- Open-topped box for an orthosis's valves, battery and electronics, strapped on the front of the thigh. Five a year, indoors.
- Datum (mm): middle of the inside floor; x toward the knee, z off the thigh.
- Valve block 80×24×27.2, base centre (−14, −28, 2). M3 screws from below: x −31.6, 3.6; y −31. Exhausts: x −36, −18.4, −0.8, 16.8; y −32.5.
- Hose fittings need Ø15 access at z 8: −y side, x −40.4, −22.8, −5.2, 12.4; −x side, y −23.5.
- Board 70×52, underside centre (−19, 13, 4.5); 2.2 mm tapping screws at x −50.5, 12.5; y −2, 35.5.
- Cells 34×51.5×16.5, base centre (37.8, 12, 0).
- Switch cut-out 19.2×13: +x side, y −25, z 21.
- Sockets: M16, +y side, x −2, z 18; two M10, −x side, y 7, 26, z 21.
- Lid at z 31, M3 screws at (±59.5, ±39.5).
- Strap 38×1.5, along y.
- Thigh under the box: crown at z −7.5, about 3 lower at y ±21.5.

Openings in all four sides, posts inside and strap slots underneath would need a mould with several slides. Five a year can't pay for one, so the box is sintered in PA12, open side up.

The room inside is 122 × 82 × 31 mm within 2 mm walls. Corner posts of 8 mm take melted-in M3 inserts for the lid. Four posts, 4.5 mm high with 1.7 mm pilot holes, carry the board, and two fences stand 1 mm off the cells.

The valve block stands on a 2 mm plinth. With the floor, that gives depth to sink its screw heads from below. Spent air leaves through four 3 mm holes.

Two skids, 9 mm wide, reach 9.5 mm below the floor and straddle the curve of the thigh. Their slots are 42 × 4.4 mm for the strap, and the tops of the slots lie 2.3 mm below the floor, so the strap can't close the exhausts.

The skids' inner edges press about 2 mm into the thigh, where square ones could chafe the skin. So all the lower edges, and those that rise from their corners at the skids' ends, are rounded to a 2 mm radius. The 2.8 mm of material under each slot thins to 0.8 mm at the skids' sides.

The part in build123d (millimetres):

```python
"""Case."""

from collections import namedtuple
from build123d import *

BASE, TOP = (Align.CENTER, Align.CENTER, Align.MIN), (Align.CENTER, Align.CENTER, Align.MAX)
THIGH_STRAP_W = 38
ROOM_L, ROOM_W, ROOM_H, WALL, CASE_R = 122, 82, 31, 2, 5.5
SKID_L, SKID_W, SKID_Y, SKID_DEEP, SLOT_Z, SLOT_H = 72, 9, 21.5, 11.5, -6.5, 4.4
SKID_R = 2  # of the edges that bear on the thigh
BOSS_D, INSERT_D, INSERT_L, SOCKET_ROOM = 8, 4, 4, 15
BOSSES = [(x * (ROOM_L / 2 - 1.5), y * (ROOM_W / 2 - 1.5)) for x in (-1, 1) for y in (-1, 1)]
MANIFOLD_L = 80
MANIFOLD_W = 24
MANIFOLD_AT = Vector(-14, -28, 2)
VALVE_PITCH = 8.8
VALVE_PORT = 4.5
VALVE_X = [(k - 3.5) * VALVE_PITCH for k in range(8)]  # fill, vent, fill, vent ...
OUTLET_X = [(a + b) / 2 for a, b in zip(VALVE_X[::2], VALVE_X[1::2])]
GALLERY_Z = 6
MOUNTS = [(-2 * VALVE_PITCH, -3), (2 * VALVE_PITCH, -3)]
BOARD_AT = Vector(-19, 13, 4.5)
BOARD_HOLES = [(x, y) for x in (-31.5, 31.5) for y in (-15, 22.5)]
POST_D = 5.5
POST_PILOT = 1.7
CELL_L = 51.5
CELL_W = 34
CELL_T = 5
CELL_AT = Vector(37.8, 12, 0)
SWITCH_Y, SWITCH_Z, SWITCH_CUT = -25, 21, (19.2, 13)
Socket = namedtuple("Socket", "mate core deep thread pitch face tail cup flange flange_t nut nut_t")  # IEC 61076-2-104 and -101, female, fitted from behind
M8_SOCKET, M12_SOCKET = Socket(8, 5.4, 7, 10, 0.75, 8, 7, 3, 13, 2, 12, 2.5), Socket(12, 8.4, 9, 16, 1.5, 10, 9, 4, 20, 3, 19, 3)
GARMENT_X, GARMENT_Z, HOST_Y, CHARGE_Y, M8_Z = -2, 18, 7, 26, 21


def valve_ports(k):
    """A fill valve joins the supply to its muscle; a vent valve joins the muscle to the open air."""
    return [(VALVE_X[k], 0), (VALVE_X[k], -VALVE_PORT if k % 2 else VALVE_PORT)]


OUTLETS = [Plane((x, -MANIFOLD_W / 2, GALLERY_Z), (1, 0, 0), (0, -1, 0)) for x in OUTLET_X]
INLET, RELIEF = [Plane((side * MANIFOLD_L / 2, VALVE_PORT, GALLERY_Z), (0, 1, 0), (side, 0, 0)) for side in (-1, 1)]
MANIFOLD = Pos(MANIFOLD_AT)
SWITCH = Plane((ROOM_L / 2 + WALL, SWITCH_Y, SWITCH_Z), (0, 1, 0), (1, 0, 0))
GARMENT_PORT = Plane((GARMENT_X, ROOM_W / 2, GARMENT_Z), (1, 0, -1), (0, 1, 0))  # turned so that the leads leave toward the knee
HOST_PORT, CHARGE_PORT = [Plane((-ROOM_L / 2, y, M8_Z), (0, 1, 0), (-1, 0, 0)) for y in (HOST_Y, CHARGE_Y)]

with BuildPart() as case:
    with BuildSketch(Plane.XY.offset(-WALL)):
        RectangleRounded(ROOM_L + 2 * WALL, ROOM_W + 2 * WALL, CASE_R - WALL + 0.5)
    extrude(amount=ROOM_H + WALL)
    chamfer(case.faces().sort_by(Axis.Z)[0].edges(), 0.8)
    with BuildSketch():
        RectangleRounded(ROOM_L, ROOM_W, 2)
        with Locations(BOSSES):
            Circle(BOSS_D / 2, mode=Mode.SUBTRACT)
    extrude(amount=ROOM_H, mode=Mode.SUBTRACT)
    with Locations([(x, y, ROOM_H) for x, y in BOSSES]):
        Cylinder(INSERT_D / 2, INSERT_L + 2, align=TOP, mode=Mode.SUBTRACT)
    for side in (-1, 1):  # skids on the thigh, slotted for the strap
        with BuildSketch(Plane.XZ.offset(side * SKID_Y)):
            with Locations((0, -WALL)):
                Trapezoid(SKID_L, SKID_DEEP - WALL, 50, rotation=180, align=(Align.CENTER, Align.MIN))
            with Locations((0, SLOT_Z)):
                SlotOverall(THIGH_STRAP_W + 4, SLOT_H, mode=Mode.SUBTRACT)
        extrude(amount=SKID_W / 2, both=True)
    # The skids' lower edges, and those that rise from their corners, are rounded to spare the skin
    fillet([edge for edge in case.edges() if edge.bounding_box().min.Z < 1 - SKID_DEEP], SKID_R)
    with Locations([(BOARD_AT.X + x, BOARD_AT.Y + y) for x, y in BOARD_HOLES]):  # posts of the board
        Cylinder(POST_D / 2, BOARD_AT.Z, align=BASE)
        with Locations((0, 0, -1)):
            Cylinder(POST_PILOT / 2, BOARD_AT.Z + 1, align=BASE, mode=Mode.SUBTRACT)
    with Locations((CELL_AT.X - CELL_W / 2 - 2, CELL_AT.Y)):  # fences of the cells
        Box(WALL, CELL_L - 12, 3 * CELL_T, align=BASE)
    with Locations((CELL_AT.X, CELL_AT.Y - CELL_L / 2 - 2)):
        Box(CELL_W - 12, WALL, 2 * CELL_T, align=BASE)
    with Locations(MANIFOLD):
        with Locations((0, -0.5)):  # plinth
            Box(MANIFOLD_L, MANIFOLD_W + 1, MANIFOLD_AT.Z, align=TOP)
        with Locations(MOUNTS):
            Cylinder(1.7, WALL, align=TOP, mode=Mode.SUBTRACT)
            with Locations((0, 0, -WALL)):
                Cylinder(3.3, MANIFOLD_AT.Z, align=TOP, mode=Mode.SUBTRACT)
        with Locations([valve_ports(k)[1] for k in range(1, len(VALVE_X), 2)]):  # spent air
            Cylinder(1.5, MANIFOLD_AT.Z + WALL, align=TOP, mode=Mode.SUBTRACT)
        with Locations(INLET, *OUTLETS):  # a deep socket reaches each fitting from outside
            Cylinder(SOCKET_ROOM / 2, 12, align=BASE, mode=Mode.SUBTRACT)
    with Locations(SWITCH):
        Box(*SWITCH_CUT, 2 * WALL, align=TOP, mode=Mode.SUBTRACT)
    for port, socket in ((GARMENT_PORT, M12_SOCKET), (HOST_PORT, M8_SOCKET), (CHARGE_PORT, M8_SOCKET)):
        with Locations(port):
            Cylinder(socket.thread / 2 + 0.2, WALL, align=BASE, mode=Mode.SUBTRACT)

result = case.part
```
